- The end ring of a stack of disc blades in a cable slitter. It fills the space between the first blade and the clamping nut, and limits how deep that blade cuts.
- Datum: the blade's outer face. The nut's face is 14 mm from it and bears up to 50 mm in diameter.
- The blade is 68 mm in diameter and 2 mm thick. Its edge may enter the cable by 6 mm at most, for jackets up to 4.5 mm.
- Cables are 33.5 to 38 mm round and run centred under the blade. Only the part next to the blade may press on them.
- The shaft is ground to 39.95 mm. Its key is 12 mm wide, with its top 23 mm from the axis, and starts 3 mm from the nut's face.
- Load: the nut's clamping force, and up to 1500 N from a cable pressing upward.
- Needed: 300 a year, for dusty, unheated sheds.

The ring is 56 mm in diameter over its whole length, 6 mm below the blade's edge all round, so the jacket meets it before the blade can go deeper. Its plain face rides on the jacket without cutting it.

Only the part next to the blade presses on the cable, because the cable is round: 13 mm from the blade's middle, the top of a 38 mm cable has dropped 19 − √(19² − 13²) = 5.1 mm, and the ring stays that far off it. A 66 mm rim at the nut's end, with a 45° bevel up to it from a band 7 mm wide, would have grown by 5 mm there and left only 0.1 mm. A jacket pressed up with as much as 1500 N gives more than this, so on the largest cables the bevel would press too, which the brief rules out. The nut needs no such rim: 56 mm covers its 50 mm face.

The ring is turned from hollow C45 bar, which saves drilling out a 40 mm bore. The keyway is broached right through and leaves 3.9 mm of wall at its corners, and 3.4 mm where the nut's end is chamfered. Both end faces are ground to the 14 mm length. If they were not parallel, the nut would tilt the thin blade and bend the shaft.

CAD program (OpenSCAD, mm):

```openscad
// Collar A.

$fn = 96;

CHANNEL = -128;  // middle of the first channel's blade, along the stack
CHANNEL_D = 68;  // diameter of that blade
BLADE_THICK = 2;
STACK_D = 40;
STACK_LEFT = -143;
COLLAR_DEPTH = 6;  // below the blade's edge
KEY_PLAY = 0.04;
EDGE = 0.5;  // chamfer at the nut's end
KEY_WIDTH = 12;
KEY_DEPTH = 3.3;  // in the hub

length = CHANNEL - BLADE_THICK / 2 - STACK_LEFT;
r = CHANNEL_D / 2 - COLLAR_DEPTH;

// A DIN 6885 keyway right through a hub along z, on its +x side.
module keyway(d) {
    translate([0, -(KEY_WIDTH + KEY_PLAY) / 2, -100])
        cube([d / 2 + KEY_DEPTH, KEY_WIDTH + KEY_PLAY, 200]);
}

// The spacer between nut and blade, plain so that it keeps off the cable's sides.
// The nut's face lies at z = 0, and the blade's at z = 14.
module spacer() {
    difference() {
        rotate_extrude()
            polygon([
                [STACK_D / 2, 0],
                [r - EDGE, 0],
                [r, EDGE],
                [r, length],
                [STACK_D / 2, length],
            ]);
        keyway(STACK_D);
    }
}

spacer();
```
